This arm swings from a robot's shoulder and carries its elbow.

Datum: shoulder axis; z along it, angles from the line to the elbow unless noted.
- Reducer: output face at z 187, 250 mm across, twelve M16 on a 196 mm circle, a 12 mm pin 65 mm out at 60°. Fixed parts begin with its case, at z 199.
- Ball bearing shared with a crank: 240 × 300 × 28 mm, z 31 to 59. The reducers alone must set the axial distance.
- Elbow, 1,200 mm away: two tapered bearings, 80 × 125 × 29 mm, z 104 to 190, closed by a 90 × 110 × 10 mm seal at z 93 and by a retainer at z 195, with eight M8 on a 180 mm circle. The forearm ends at z 88.
- Peak torque 12,250 N m. A link at z 11 pulls elbow and shoulder together with 76 kN; its end caps reach z 51 where they pass the arm.
- Fixed stop buffers, 245 mm out, z 114 to 194, 108 mm either side of a line at 243° from level; travel 0° to 135°.
- A 90 × 70 mm stop block, 240 mm out at 284°, seated at z 30 on a 16 mm dowel, with an M16 30 mm further in and another 30 mm further out.
- A 12 mm zeroing pin, 236 mm out at 203° from level, enters the arm when it stands at 130°.
- A 28 mm conduit runs inside.
- 300 a year.

The link pulls beside the arm, so the arm is bent sideways as well as loaded in its swing, and the forearm with its load, which hangs beside it too, twists it. That calls for a closed box, and the conduit needs a hollow anyway. I cast it in ductile iron round a core.

At mid-length the box is 258 mm deep and 132 wide, with 14 mm walls. Its middle lies at z 122, so the link's 76 kN acts 111 mm off: 8.4 kN m, or about 20 MPa sideways. Near the elbow the box narrows to 91 mm and the pull acts 132 mm off: 10 kN m, or about 39 MPa, still far below the iron's yield of some 250 MPa. Four openings on the underside support the core and let the sand out.

The shoulder end is a round hub with the reducer's seat on one face and the bearing's on the other. The bearing's bore is 2 mm longer than its ring, which floats 1 mm each way and leaves the reducers to set the distance. Two teeth on the hub meet the buffers 1.5° past each end of travel. Both elbow cups share one bore, cut from the retainer's side in the same clamping as the reducer's seat.

CAD program (CadQuery, mm):

```python
"""Lower arm."""

from math import cos, hypot, radians, sin, tan
import cadquery as cq

LOWER_ARM = 1200
OUTPUT_Z, ROOT_Z = 187, 195  # output face of a shoulder reducer, and the hub face round it
ARM_PARTING, ARM_FACE, ARM_ROOT_BACK, ARM_ELBOW_BACK = 130, 188, 30, 92
DRAFT, STOCK, LEAD_IN = 1.5, 3, 0.5
SEAT_PRESS = 0.04
RING_SLIP = 0.02
ARM_WALL = 14
ROOT_R = 172
ELBOW_R = 116
ELBOW_BEARING = dict(name="32016", bore=80, outside=125, width=29, cup=22, shoulder=120)  # ISO 355
ROOT_BEARING = dict(name="6848", bore=240, outside=300, width=28)  # between lower arm and crank: the link's pull closes through it, and spares the reducers
ELBOW_SEAL = (90, 110, 10)
ELBOW_SEAT = 91
RETAINER_PCD = 180
PITCH = {3: 0.5, 4: 0.7, 5: 0.8, 6: 1, 8: 1.25, 10: 1.5, 12: 1.75, 16: 2, 20: 2.5}
SHOULDER_REDUCER = dict(carrier=250, out_pcd=196, out_screw=16)
CARRIER_DOWEL = (12, 28, 65, 60)  # diameter, length, radius, angle
ARM_RANGE = (0, 135)
ARM_STOP = dict(buffer=(100, 80, 80), angle=243, r=245, z=154, wall=56)
FOLD_STOP = dict(buffer=(80, 60, 55), angle=284, r=240, z=-42, wall=70)  # between lower arm and crank
STOP_MARGIN = 1.5
DOG, DOG_SCREWS, DOG_DOWEL = (90, FOLD_STOP["wall"], 102), [(-30, 0), (30, 0)], (16, 40)
ZERO_PIN = 12
ZERO_R = 236
ZERO_ANGLE = 203
ARM_ZERO = 130
PORT = (96, 42)


def polar(r, angle, centre=(0, 0)):
    return centre[0] + r * cos(radians(angle)), centre[1] + r * sin(radians(angle))


def ring_of(pcd, count, start=0):
    return [polar(pcd / 2, start + 360 * k / count) for k in range(count)]


def near(at, z):
    return cq.Plane((*at, z), (1, 0, 0), (0, 0, 1))


def far(at, z, angle=0):
    return cq.Plane((*at, z), (*polar(1, angle), 0), (0, 0, -1))


def on_rim(r, angle, z, centre=(0, 0)):
    """It looks outward from a round face; its own y runs along Z."""
    return cq.Plane((*polar(r, angle, centre), z), (*polar(1, angle + 90), 0), (*polar(1, angle), 0))


def outline(corners, plane="XY"):
    """A closed wire on the plane, through corners (x, y, radius)."""
    path = cq.Workplane(plane)
    for k, (before, here, after) in enumerate(zip([corners[-1], *corners], corners, [*corners[1:], corners[0]])):
        p, r = cq.Vector(*here[:2]), here[2] if len(here) > 2 else 0
        a, b = (cq.Vector(*before[:2]) - p).normalized(), (cq.Vector(*after[:2]) - p).normalized()
        half = a.getAngle(b) / 2
        start = p + a * (r / tan(half))
        path = path.lineTo(start.x, start.y) if k else path.moveTo(start.x, start.y)
        if r:
            middle, end = p + (a + b).normalized() * (r / sin(half) - r), p + b * (r / tan(half))
            path = path.threePointArc((middle.x, middle.y), (end.x, end.y))
    return path.close()


def rect(x0, y0, x1, y1, r=0):
    return [(x0, y0, r), (x1, y0, r), (x1, y1, r), (x0, y1, r)]


def turned(profile, at=None):
    """A solid of revolution about the plane's Z, through corners (r, z, radius)."""
    solid = outline(profile, "XZ").revolve(360, (0, 0, 0), (0, 1, 0))
    return cq.Workplane(obj=solid.val().moved(at.location)) if at else solid


def round_bar(d, z0, z1, at=(0, 0)):
    return cq.Workplane(near(at, z0)).circle(d / 2).extrude(z1 - z0)


def drafted(corners, z0, z1, edge):
    """The outline at z0, drawn to z1 with draft; the edge there is rounded."""
    solid = outline(corners, near((0, 0), z0)).extrude(abs(z1 - z0), taper=DRAFT).faces(">Z").edges().fillet(edge)
    return solid if z1 > z0 else solid.mirror("XY", (0, 0, z0))


def slab(corners, z0, parting, z1, edge):
    return drafted(corners, parting, z1, edge).union(drafted(corners, parting, z0, edge))


def boss(at, r, z0, parting, z1, edge=4):
    """A round boss, widest at the parting."""
    lean = tan(radians(DRAFT))
    return turned([(0, z0), (r - (parting - z0) * lean, z0, edge), (r, parting), (r - (z1 - parting) * lean, z1, edge), (0, z1)], near(at, 0))


def blend(part, at, r, z0, parting, z1, edge, radius):
    """Adds a round boss to the casting, with a radius wherever the beam meets its flank."""
    def on_flank(p):
        return abs(hypot(p.x - at[0], p.y - at[1]) - r + abs(p.z - parting) * tan(radians(DRAFT))) < 0.05

    return (
        part.union(boss(at, r, z0, parting, z1, edge))
        .edges()
        .filter(lambda e: e.geomType() == "BSPLINE" and on_flank(e.startPoint()) and on_flank(e.endPoint()))
        .fillet(radius)
    )


def beam_section(x, y0, y1, z0, z1, r, parting):
    """A box section with round corners, drafted from the parting."""
    lean, corners = tan(radians(DRAFT)), []
    for y, way, levels in ((y1, -1, (z0, parting, z1)), (y0, 1, (z1, parting, z0))):
        corners += [(y + way * lean * abs(z - parting), z, min(r, 0.85 * abs(z - parting))) for z in levels]
    return outline(corners, cq.Plane((x, 0, 0), (0, 1, 0), (1, 0, 0))).val()


def beam(rows, parting, wall=0, span=None):
    """A smooth box beam along X through rows (x, y0, y1, z0, z1, corner radius); with wall and span, the room in it."""
    rates = [[(v - u) / (b[0] - a[0]) for u, v in zip(a, b)] for a, b in zip(rows, rows[1:])]
    slopes = [rates[0], *([2 * p * q / (p + q) if p * q > 0 else 0 for p, q in zip(a, b)] for a, b in zip(rates, rates[1:])), rates[-1]]
    first, last = span or (rows[0][0], rows[-1][0])
    count, sections = round((last - first) / 70), []
    for i in range(count + 1):
        x = first + (last - first) * i / count
        k = max(j for j in range(len(rows) - 1) if rows[j][0] <= x + 1e-6)
        h = rows[k + 1][0] - rows[k][0]
        t = (x - rows[k][0]) / h
        _, y0, y1, z0, z1, r = [(1 + 2 * t) * (1 - t) ** 2 * a + t * (1 - t) ** 2 * h * p + t * t * (3 - 2 * t) * b + t * t * (t - 1) * h * q
                                for a, b, p, q in zip(rows[k], rows[k + 1], slopes[k], slopes[k + 1])]
        sections.append(beam_section(x, y0 + wall, y1 - wall, z0 + wall, z1 - wall, r - wall, (z0 + z1) / 2 if wall else parting))
    return cq.Workplane(obj=cq.Solid.makeLoft(sections))


def tapped(at, size, depth, points=((0, 0),)):
    """Threaded holes, each with its pilot hole."""
    r = size / 2
    core, floor = r - PITCH[size] / 2, depth + 3 * PITCH[size]
    tool = turned([(0, 0.5), (r, 0.5), (r, -depth), (core, -depth), (core, -floor), (0, -floor - core * tan(radians(20)))]).val()
    return cq.Workplane(at).pushPoints(points).eachpoint(lambda place: tool.moved(place), useLocalCoordinates=True)


def drilled(at, size, depth, points=((0, 0),)):
    """Plain holes, drilled or reamed."""
    return cq.Workplane(at).workplane(offset=0.5).pushPoints(points).circle(size / 2).extrude(-depth - 0.5)


def bored(at, face, bores):
    """What the machines take away at a round seat: its face, and bores (diameter, depth)."""
    profile, level = [(0, STOCK + 2), (face / 2, STOCK + 2), (face / 2, 0), (bores[0][0] / 2 + LEAD_IN, 0)], -LEAD_IN
    for d, depth in bores:
        profile += [(d / 2, level), (d / 2, -depth)]
        level = -depth
    return turned([*profile, (0, level)], at)


def stand_out(bearing):
    """How far the cone stands out of its cup."""
    return bearing["width"] - bearing["cup"]


def cup_bores(bearing, depth):
    """The cups' seat, and room under it for the inner cone."""
    return [(bearing["outside"] - SEAT_PRESS, depth - stand_out(bearing)), (bearing["shoulder"], depth + 0.5)]


def output_points(reducer):
    """The carrier's screws stand in three groups, between its crankshafts."""
    return [polar(reducer["out_pcd"] / 2, 120 * k + 60 + step) for k in range(3) for step in (-27, -9, 9, 27)]


GREASE_ANGLE, GREASE_R, GREASE_Z = 120, 94, 166  # grease goes in at the hub's rim, and comes out at the reducer's planet gears
TOOTH_Z = (ARM_STOP["z"] - ARM_STOP["buffer"][1] / 2, ARM_STOP["z"] + ARM_STOP["buffer"][1] / 2)


def stop_teeth(stop, limits):
    """Two teeth on a hub. Each lies flat on one of the stop's buffers, just past a limit of the hub's turn."""
    flank, tip = stop["wall"] / 2 + stop["buffer"][2], stop["r"] + stop["buffer"][0] / 2 + 6
    corners = [(60, flank, 12), (tip, flank, 8), (tip, flank + 26, 12), (70, flank + 76, 120), (-50, 150, 12)]
    return [
        slab([(x, side * y, r) for x, y, r in corners[::side]], TOOTH_Z[0], ARM_PARTING, TOOTH_Z[1], 4)
        .rotate((0, 0, 0), (0, 0, 1), stop["angle"] - limit + side * STOP_MARGIN)
        for side, limit in zip((1, -1), limits)
    ]


ARM_ROWS = [(0, -156, 150, 38, ARM_FACE, 32), (140, -150, 138, 40, ARM_FACE, 32), (290, -128, 134, 46, ARM_FACE, 32), (550, -124, 134, 56, ARM_FACE, 32),
            (780, -134, 134, 60, ARM_FACE, 32), (930, -164, 134, 86, ARM_FACE, 30), (1060, -136, 130, 97, ARM_FACE, 26), (LOWER_ARM, -104, 108, 98, ARM_FACE, 24)]
ARM_WINDOWS, ARM_WINDOW, ARM_PORT_X = (400, 620, 830), (96, 54), 680
ELBOW_WINDOW_X, ELBOW_WINDOW = 1048, [(48, 114, 10), (49, ARM_PARTING), (47, 170, 14)]  # the opening under the elbow; its half outline, as (x, z, radius)
ROOT_PORT, ROOT_PORT_D = on_rim(ROOT_R - 1, 140, 88), 40  # the harness's way in
ARM_INLET = on_rim(ROOT_R - 0.5, GREASE_ANGLE, GREASE_Z)
DOG_FACE = far(polar(FOLD_STOP["r"], FOLD_STOP["angle"]), ARM_ROOT_BACK, FOLD_STOP["angle"])
ROOT_FLOAT, KEEPER_SCREWS = 1, [(159, -14), (159, 14)]
ROOT_BORE_L = ROOT_BEARING["width"] + 2 * ROOT_FLOAT


def lower_arm_outside():
    arm = beam(ARM_ROWS, ARM_PARTING)
    arm = blend(arm, (0, 0), ROOT_R, ARM_ROOT_BACK - STOCK, ARM_PARTING, ROOT_Z + STOCK, 6, 3)
    arm = blend(arm, (LOWER_ARM, 0), ELBOW_R, ARM_ELBOW_BACK, ARM_PARTING, ROOT_Z + STOCK, 5, 3)
    for tooth in stop_teeth(ARM_STOP, ARM_RANGE):
        arm = arm.union(tooth)
    dog = slab(rect(140, -DOG[1] / 2 - 4, FOLD_STOP["r"] + DOG[0] / 2 + 4, DOG[1] / 2 + 4, 8), ARM_ROOT_BACK - STOCK, ARM_PARTING, ARM_STOP["z"], 2)
    return arm.union(dog.rotate((0, 0, 0), (0, 0, 1), FOLD_STOP["angle"]))


def lower_arm_room():
    """The core: the cup of the root, the hollow of the beam, four windows below, and the harness's way out."""
    seat, floor = ROOT_BEARING["outside"] / 2 - 4, ARM_ROOT_BACK + ROOT_BORE_L - STOCK
    cup = turned([(0, ARM_ROOT_BACK - 30), (seat - 1, ARM_ROOT_BACK - 30), (seat, ARM_ROOT_BACK - STOCK), (seat, floor), (seat - 4, floor), (seat - 4, OUTPUT_Z - 42, 10), (0, OUTPUT_Z - 42)])
    passage = outline(rect(60, -70, 200, 110, 20), near((0, 0), 66)).extrude(OUTPUT_Z - 46 - 66)
    windows = cq.Workplane("XZ", origin=(0, -20, 0)).pushPoints([(x, ARM_PARTING) for x in ARM_WINDOWS]).slot2D(*ARM_WINDOW).extrude(170)
    elbow_window = outline(
        [(ELBOW_WINDOW_X + side * x, *rest) for side in (1, -1) for x, *rest in ELBOW_WINDOW[::side]],
        cq.Plane((0, -80, 0), (1, 0, 0), (0, -1, 0)),
    ).extrude(120)
    port = cq.Workplane(far((ARM_PORT_X, 0), 90)).slot2D(PORT[0] + 1.3, PORT[1] + 1.3).extrude(60, taper=DRAFT)
    return (
        beam(ARM_ROWS, ARM_PARTING, ARM_WALL, (100, 1165))
        .cut(round_bar(2 * ROOT_R - 4, 0, ROOT_Z))
        .cut(round_bar(RETAINER_PCD + 20, 0, ROOT_Z, (LOWER_ARM, 0)))
        .union(cup)
        .union(passage)
        .union(windows)
        .union(elbow_window)
        .union(port)
    )


def root_port():
    return cq.Workplane(ROOT_PORT).workplane(offset=-40).circle(ROOT_PORT_D / 2).extrude(44)


def elbow_core():
    floor = ROOT_Z - ELBOW_SEAT + stand_out(ELBOW_BEARING) + STOCK
    return turned([(0, ARM_ELBOW_BACK - 30), (51, ARM_ELBOW_BACK - 30), (52, floor), (59, floor), (59.5, ARM_PARTING), (58, ROOT_Z + 30), (0, ROOT_Z + 30)], near((LOWER_ARM, 0), 0))


arm = lower_arm_outside().cut(lower_arm_room()).cut(root_port()).cut(elbow_core())

# reducer seat, with a hole for the diamond pin that clocks the link on its carrier
output = near((0, 0), OUTPUT_Z)
dowel_d, dowel_length, dowel_r, dowel_angle = CARRIER_DOWEL
arm = (
    arm.cut(bored(near((0, 0), ROOT_Z), 2 * ROOT_R + 6, [(SHOULDER_REDUCER["carrier"], ROOT_Z - OUTPUT_Z)]))
    .cut(tapped(output, SHOULDER_REDUCER["out_screw"], 28, output_points(SHOULDER_REDUCER)))
    .cut(drilled(output, dowel_d, dowel_length / 2 + 3, [polar(dowel_r, dowel_angle)]))
    .cut(drilled(output, 8, OUTPUT_Z - GREASE_Z + 4, [polar(GREASE_R, GREASE_ANGLE)]))
)

# elbow bore
elbow = near((LOWER_ARM, 0), ROOT_Z)
arm = (
    arm.cut(bored(elbow, 2 * ELBOW_R + 6, [*cup_bores(ELBOW_BEARING, ELBOW_SEAT), (ELBOW_SEAL[1], ROOT_Z - ARM_ELBOW_BACK + 0.5)]))
    .cut(tapped(elbow, 8, 16, ring_of(RETAINER_PCD, 8, 22.5)))
)

# root bearing
arm = arm.cut(bored(far((0, 0), ARM_ROOT_BACK), 2 * ROOT_R + 6, [(ROOT_BEARING["outside"] + 2 * RING_SLIP, ROOT_BORE_L)]))

# dog
arm = (
    arm.cut(cq.Workplane(DOG_FACE).rect(170, 90).extrude(STOCK + 2).edges("|Z").fillet(10))
    .cut(tapped(DOG_FACE, 16, 32, DOG_SCREWS))
    .cut(drilled(DOG_FACE, DOG_DOWEL[0], DOG_DOWEL[1] / 2 + 2))
)

# grease inlet
arm = arm.cut(tapped(ARM_INLET, 8, 10)).cut(drilled(ARM_INLET, 6.8, ROOT_R - 0.5 - GREASE_R))

# keepers
for angle in (50, 230):
    arm = arm.cut(tapped(far((0, 0), ARM_ROOT_BACK, angle), 6, 14, KEEPER_SCREWS))

# zero pin
arm = arm.cut(drilled(near(polar(ZERO_R, ZERO_ANGLE - ARM_ZERO), TOOTH_Z[1]), ZERO_PIN, 30))

# hoist holes
for at in (on_rim(ROOT_R, 180, GREASE_Z), on_rim(ELBOW_R, 45, 150, (LOWER_ARM, 0))):
    arm = arm.cut(tapped(at, 16, 28))

# holes through which the casting is screwed to the machine's table; fitted screws locate it alike in every set-up
arm = arm.cut(drilled(near((0, 0), TOOTH_Z[1]), 8, 100, [(92, 184), (41, 299), (1060, 60), (1060, -60)]))

result = arm
```
